- Datum: the cabinet's front left corner at the floor; x right, y back, z up, in mm.
- The part ties the cabinet's two side panels together across the front and steadies the hinge rods between upper and lower door leaves.
- Side panels: 1.5 mm steel, with front flanges at y 21, from x 0 to 20 and from 690 to 710.
- Hinge rods: 5 mm, upright, at x 8 and 702, y 10. They are threaded in from above through the leaves.
- Upper leaves stand on 1 mm washers whose undersides are at z 760.
- Lower leaves end at z 721, with 2 mm spacers above them on the rods.
- Room: y 0 to 21, z 721 to 760. The front shows, flush with the leaves.
- Each upper leaf weighs 1.6 kg. The leaves' overhang pulls each rod sideways with up to 16 N.
- Solvent vapour, wiping. 600 a year.

The loads are small; what counts is that the rods stay upright and the gaps even. A shallow tray folded from 1.5 mm steel sheet does this: a face of 710 x 36 mm with flanges 21 mm deep on all four edges.

The top and bottom flanges both carry rod holes, so each rod is held at two heights, 36 mm apart. The top flange is also the seat for the washers. All flanges reach back to the side panels, where the rail is welded.

Its lower edge at z 724 leaves 3 mm over the lower leaves, enough for the 2 mm spacers. Laser cutting and folding need no special tool. The rail is powder coated together with the welded cabinet. The 5.4 mm holes lose about 0.14 mm to the coat and still pass the rod with 0.26 mm of play.

The part in build123d (millimetres):

```python
"""Cross rail."""

from math import radians, tan
from build123d import *

LEFT = (-1, 0, 0)
RIGHT = (1, 0, 0)
AFT = (0, 1, 0)
DOWN = (0, 0, -1)
UP = (0, 0, 1)
CUT, KEEP = Mode.SUBTRACT, Mode.INTERSECT
ON_END = (Align.CENTER, Align.CENTER, Align.MIN)
W = 710
T = 1.5
FRONT = 21
RAIL_Z, DECK_Z = 724, 760
PIVOTS = [(8, 10), (W - 8, 10)]
ROD_HOLE = 5.4


def facing(point, axis):
    return Plane(point, z_dir=axis).location


def block(a, b, mode=Mode.ADD):
    """A box between two corners."""
    with Locations((Vector(a) + Vector(b)) / 2):
        Box(*(abs(q - p) for p, q in zip(a, b)), mode=mode)


def pegs(points, d, length, axis=UP, mode=Mode.ADD, draft=0):
    """Cylinders that start at the points and run along the axis; with draft they widen that way."""
    with Locations(*[facing(p, axis) for p in points]):
        if draft:
            Cone(d / 2, d / 2 + length * tan(radians(draft)), length, align=ON_END, mode=mode)
        else:
            Cylinder(d / 2, length, align=ON_END, mode=mode)


def holes(points, d, axis=UP, reach=4):
    """Holes through whatever lies within reach of the points."""
    pegs([Vector(p) - Vector(axis) * reach for p in points], d, 2 * reach, axis, CUT)


def pan(a, b, up, flanges, t=T):
    """A sheet between the outside corners a and b, with flanges {side: outside height} folded toward up at a radius of t; each laps those listed after it."""
    up, zone = Vector(up), 2 * t

    def inset(sides, by):
        return (Vector(a) - sum((Vector(s) * by for s in sides if sum(s) < 0), Vector()), Vector(b) - sum((Vector(s) * by for s in sides if sum(s) > 0), Vector()))

    def edge(corners, side):
        (p, q), out = corners, Vector(side)
        return [v + out * (max(p.dot(out), q.dot(out)) - v.dot(out)) for v in (p, q)]

    with BuildPart() as sheet:
        flat = inset(flanges, zone)
        block(flat[0], flat[1] + up * t)
        for k, (side, high) in enumerate(flanges.items()):
            p, q = edge(flat, side)
            with BuildSketch(Plane((p + q) / 2 + up * zone, side, Vector(side).cross(up))):
                Circle(zone)
                Circle(t, mode=CUT)
                Rectangle(zone, zone, align=(Align.MIN, Align.MAX), mode=KEEP)
            extrude(amount=(q - p).length / 2, both=True)
            p, q = edge(inset(list(flanges)[:k], t + 0.2), side)
            block(p + up * zone, q + up * high - Vector(side) * t)
    return sheet.part


with BuildPart() as p:
    add(pan((0, 0, RAIL_Z), (W, 0, DECK_Z), AFT, dict.fromkeys((LEFT, RIGHT, DOWN, UP), FRONT)))
    holes([(*at, z) for at in PIVOTS for z in (RAIL_Z, DECK_Z)], ROD_HOLE)

result = p.part
```
